- A transformer's core is insulated from its steel clamps by pressboard, so it would float to a high voltage. This part is the single link that earths it to one clamp.
- x counts from the core's middle plane, z from the mid-height of the upper yoke.
- The yoke is a stack of thin steel sheets. Between two of its packets, at x = 64, a link can be tucked in from above. The outer packet's top edge is at z = 35 and the inner one's at 47.5.
- The clamp's flat flange lies at z = 50, from x = 80 to 130. An M8 bolt at x = 108 is available. The clamp is painted all over.
- Along the yoke, 55 mm is free between a wooden cleat and a washer.
- It carries only a small charging current.
- It sits in oil at up to 100 °C and is not reached again without lifting out the core.
- 600 a year.

With hardly any current to carry, the strap's sizes come from where it has to fit. I cut it from 0.5 mm copper sheet and bend it once, to a right angle. Sheet this thin goes between the packets without forcing the stack apart.

The upright leg reaches down to z = 10, so 25 mm of it is gripped between the two packets when the clamps are tightened. It needs no fastener in the core, and a bolt there would bridge the insulated sheets.

The other leg leaves at z = 50, passes over the pressboard and lies flat on the clamp's flange. It has a 9 mm hole for the M8 bolt and ends 10 mm beyond the hole's centre. The strap is 20 mm wide, which leaves 5.5 mm of copper on each side of the hole and fits easily into the free 55 mm.

Tin keeps the contact faces from tarnishing, since nobody can clean them later. Paint under the strap could leave the core unearthed, so a patch of the flange 20 mm square round the bolt hole must be masked before painting, or ground bare before the clamp goes on the core, so that no steel dust falls into the coils. The oil keeps the bare steel from rusting.

The part in FreeCAD (millimetres):

```python
"""Core earth strap."""

import FreeCAD as App
import Part
from FreeCAD import Vector

PACKETS = ((155, 39), (145, 67), (130, 93), (115, 111), (95, 128), (70, 143), (40, 154))  # strip width, stack over all
CLAMP_H = 100
ROD_X = 108
STRAP_X = PACKETS[4][1] / 2
STRAP_Z = 10
STRAP_W = 20
STRAP_T = 0.5
CLEAR = {4: 4.5, 6: 6.6, 8: 9, 10: 11, 12: 13.5, 16: 18, 20: 21}


def folded(path, thickness, radius):
    """The edge of a sheet that is bent square along a centre line, with that inside radius."""
    start, corner, end = path
    u = (start - corner).normalize()
    v = (end - corner).normalize()
    w = (u + v).normalize()
    half = thickness / 2
    outer = radius + thickness
    centre = corner + (u + v) * (radius + half)
    return Part.Face(Part.Wire([
        Part.makeLine(start + v * half, centre - v * radius),
        Part.Arc(centre - v * radius, centre - w * radius, centre - u * radius).toShape(),
        Part.makeLine(centre - u * radius, end + u * half),
        Part.makeLine(end + u * half, end - u * half),
        Part.makeLine(end - u * half, centre - u * outer),
        Part.Arc(centre - u * outer, centre - w * outer, centre - v * outer).toShape(),
        Part.makeLine(centre - v * outer, start - v * half),
        Part.makeLine(start - v * half, start + v * half),
    ]))


x, z = STRAP_X + STRAP_T / 2, (CLAMP_H + STRAP_T) / 2
y = -STRAP_W / 2
path = [Vector(x, y, STRAP_Z), Vector(x, y, z), Vector(ROD_X + STRAP_W / 2, y, z)]
strap = folded(path, STRAP_T, STRAP_T).extrude(Vector(0, STRAP_W, 0))
strap = strap.cut(Part.makeCylinder(CLEAR[8] / 2, 2 * STRAP_T, Vector(ROD_X, 0, z - STRAP_T)))

result = strap
Part.show(result)
```
